Two cross plates tie the welded frame of a driverless vehicle together and prop its top plate; that makes 100 a year. Taking y from the centreline and z from the floor, each fits between side walls at y ±267, a base plate at z 40 and a 10 mm top plate at z 362, which is as little as 24 mm wide there and brings down 1,300 N of deck load, densest at the centreline. On each side a wheel beam slides through lengthwise during assembly: it is 20 mm thick from y 185 to 205 and reaches z 148, with a 36 mm sleeve across it from y 181 to 228 at z 62. Cable looms cross between y ±225 and z 270 to 340, up to four single leads at y ±236, z 120, one at y -60, z 74, and a 3 mm one between two push buttons at y -222, z 89. The buttons' 22 mm barrels, also at z 89, reach in to y -261 and need room beside the wall.

Openings take two fifths of the plate, so what matters is the steel left between them. I cut it by laser from 6 mm S235 and weld it in on all sides.

The looms get one window, 464 x 104 mm with 20 mm corners. The weak place is the strip above it, 18 mm high. Welded to the top plate it forms a T with a section modulus of about 1,050 mm³, and 1,300 N x 464 / 6 = 100 N m makes about 96 MPa there.

The beam's notch is open at the bottom, 26 mm wide and up to z 150. That gives 3 mm on each side and 2 mm above. A wider, lower notch up to z 96 lets the sleeve through, and later the lead between the buttons. The single leads have 30 mm holes, a size for which grommets are sold. A central window from z 65 to 120 passes the low lead and saves weight. Notches 9 mm deep beside the walls clear the buttons' barrels. Both positions use the same plate.

CAD program (CadQuery, mm):

```python
"""Bulkhead."""

import cadquery as cq

HALF_W = 295  # over the side skins
SKIN = 2
WAIST_Y = 275  # the lower sides are set in
CLEARANCE = 30
DECK_Z = 380
DECK_T = 8
STOP_Z = 89
PLATE = 10
WALL_T = 6
FLOOR_Z = CLEARANCE + PLATE
TOP_Z = DECK_Z - DECK_T
FRAME_Z = TOP_Z - PLATE
WALL_Y = WAIST_Y - SKIN - WALL_T
WHEEL_D = 200
AXLE_Z = WHEEL_D / 2
ROCKER_T = 20
ROCKER_Y = 205
ROCKER_HALF_H = 48
SLEEVE_Y = (181, 228)
BULKHEAD_PORT_D = 30


def window(y, z, r):
    """An opening with round corners, as a solid to cut from the wall."""
    return (
        cq.Workplane("YZ")
        .moveTo(sum(y) / 2, sum(z) / 2)
        .rect(abs(y[1] - y[0]), z[1] - z[0])
        .extrude(WALL_T)
        .edges("|X")
        .fillet(r)
    )


BULKHEAD_PORTS = [(s * 236, 120) for s in (-1, 1)]
LOOM_Y, LOOM_Z = 232, (240, 344)  # the window that the looms pass


def make_bulkhead():
    bulkhead = (
        cq.Workplane("YZ")
        .moveTo(0, (FLOOR_Z + FRAME_Z) / 2)
        .rect(2 * WALL_Y, FRAME_Z - FLOOR_Z)
        .extrude(WALL_T)
        .cut(window((-LOOM_Y, LOOM_Y), LOOM_Z, 20))
        .cut(window((-120, 120), (65, 120), 20))
    )
    ports = cq.Workplane("YZ").pushPoints(BULKHEAD_PORTS).circle(BULKHEAD_PORT_D / 2).extrude(WALL_T)
    bulkhead = bulkhead.cut(ports)
    for s in (-1, 1):
        bulkhead = (
            bulkhead
            .cut(window((s * 258, s * HALF_W), (STOP_Z - 18, STOP_Z + 18), 4))  # room behind the buttons
            .cut(window((s * (ROCKER_Y - ROCKER_T - 3), s * (ROCKER_Y + 3)), (0, AXLE_Z + ROCKER_HALF_H + 2), 2))  # the rocker slides in through here
            .cut(window((s * (SLEEVE_Y[0] - 7), s * (SLEEVE_Y[1] + 4)), (0, STOP_Z + 7), 4))
        )
    return bulkhead


result = make_bulkhead()
```
